- Forms the upper end of a film roller and carries its brake drum.
- Datum: the end of the roller's aluminium tube, which has a seat 65 mm across and 22 mm deep.
- A 6005 ball bearing (25 × 47 × 12 mm) sits from 20 to 32 mm above the datum and rests on this part's shoulder.
- A cast-iron drum with a 25 mm bore sits on the bearing's inner ring and ends at 74 mm. It is driven by an 8 × 7 × 20 key centred at 58 mm, and held down by a cap and an M8 bolt.
- Torque: 6 Nm from drum to tube.
- The brake shoe pushes sideways with about 500 N at 63 mm.
- Turns slowly, indoors. 500 a year.

One turned piece does three jobs in line: plug, bearing seat and drum shaft. Made in one, they run true to each other, which a brake drum needs.

The plug is 65.08 mm across and 22 mm long. Its 0.08 mm of interference in the tube carries the 6 Nm without a pin. A 31 mm collar then rises 20 mm to the bearing's shoulder; it touches only the inner ring.

From there up the shaft is 25 mm. The shoe's 500 N acts 37 mm above the bearing's middle, so it bends the shaft with 18.5 Nm, or 12 MPa. The keyseat is 4 mm deep, and the key bears with about 13 MPa.

The shaft stops at 73.5 mm, 0.5 mm below the drum's top, so that the cap clamps the drum and not the shaft. Its end is tapped M8, 18 mm deep.

Free-cutting steel suits this much turning. It is zinc-plated with the fits masked.

The part in build123d (millimetres):

```python
"""Roller journal. Top end of the brake roller; z = 0 is the end of the tube."""

import math
from build123d import *

SHAFT_D = 25
KEY_W = 8
KEY_DEPTH = 4
BASE_Z, BASE_T = 740, 8
BASE_TOP = BASE_Z + BASE_T
DECKPLATE_Z = 1304
DECKPLATE_T = 10
BRAKE_Z = DECKPLATE_Z + DECKPLATE_T
ROLLER_Z, ROLLER_L = BASE_TOP + 6, 518
ROLLER_TOP = ROLLER_Z + ROLLER_L
ROLLER_BORE = 65
PLUG_L = 22
DRUM_Z = BRAKE_Z + 10
DRUM_H = 22
PITCH = {3: 0.5, 4: 0.7, 5: 0.8, 6: 1, 8: 1.25, 10: 1.5, 12: 1.75, 16: 2}


def sin(degrees):
    return math.sin(math.radians(degrees))


def tan(degrees):
    return math.tan(math.radians(degrees))


def along(x):
    """Sketch plane square to x: y, z; extrudes toward +x."""
    return Plane.YZ.offset(x)


def outline(points, plane=Plane.XY):
    """A face from its corners (a, b) or (a, b, radius)."""
    spots = [Vector(*p[:2]) for p in points]
    runs = []
    for k, p in enumerate(spots):
        if len(points[k]) < 3:
            runs.append([p])
            continue
        a, b = (spots[k - 1] - p).normalized(), (spots[(k + 1) % len(spots)] - p).normalized()
        half, r = a.get_angle(b) / 2, points[k][2]
        runs.append([p + a * (r / tan(half)), p + (a + b).normalized() * (r / sin(half) - r), p + b * (r / tan(half))])
    edges = []
    for run, after in zip(runs, runs[1:] + runs[:1]):
        edges += [Edge.make_three_point_arc(*run)] if len(run) > 1 else []
        edges += [Edge.make_line(run[-1], after[0])] if (run[-1] - after[0]).length > 1e-6 else []
    face = Face(Wire(edges))
    return plane * (face if face.normal_at().Z > 0 else -face)


def rectangle(a0, a1, b0, b1, r=0, plane=Plane.XY):
    return outline([(a, b, r) if r else (a, b) for a, b in ((a0, b0), (a1, b0), (a1, b1), (a0, b1))], plane)


def half_section(points):
    """Half the section of a round piece, from its corners (diameter, z) or (diameter, z, chamfer)."""
    spots, out = [Vector(p[0] / 2, p[1]) for p in points], []
    for k, p in enumerate(spots):
        ends = (spots[k - 1], spots[(k + 1) % len(spots)]) if len(points[k]) > 2 else ()
        out += [p + (q - p).normalized() * points[k][2] for q in ends] or [p]
    return outline([(p.X, p.Y) for p in out], Plane.XZ)


def tap(place, size, depth):
    """A blind tapped hole under a place, its core drilled three pitches deeper."""
    core, deep = size - PITCH[size], depth + 3 * PITCH[size]
    section = half_section([(0, 0), (size, 0), (size, -depth), (core, -depth), (core, -deep), (0, -deep - core / 2 / tan(59))])
    add(place * Solid.revolve(section, 360, Axis.Z), mode=Mode.SUBTRACT)


BEARINGS = {"6001": (12, 28, 8), "6004": (20, 42, 12), "6005": (25, 47, 12), "6201": (12, 32, 10), "6204": (20, 47, 14), "6206": (30, 62, 16)}


def keyseat(shaft_d, w, depth, z, length):
    """Cuts the seat of a round-ended parallel key into a shaft on z."""
    extrude(rectangle(-w / 2, w / 2, z - length / 2, z + length / 2, w / 2, along(shaft_d / 2 - depth)), shaft_d, mode=Mode.SUBTRACT)


DRUM_TOP = DRUM_Z + DRUM_H
DRUM_KEY_L = 20
DRUM_KEY_Z = DRUM_TOP - 16

d, seat, top = ROLLER_BORE + 0.08, DECKPLATE_Z - BEARINGS["6005"][2] - ROLLER_TOP, DRUM_TOP - 0.5 - ROLLER_TOP
with BuildPart() as part:
    revolve(half_section([(0, -PLUG_L), (d, -PLUG_L, 1), (d, 0, 0.5), (31, 0), (31, seat), (SHAFT_D, seat), (SHAFT_D, top, 0.7), (0, top)]), Axis.Z)
    keyseat(SHAFT_D, KEY_W, KEY_DEPTH, DRUM_KEY_Z - ROLLER_TOP, DRUM_KEY_L)
    tap(Pos(0, 0, top), 8, 18)

result = part.part
```
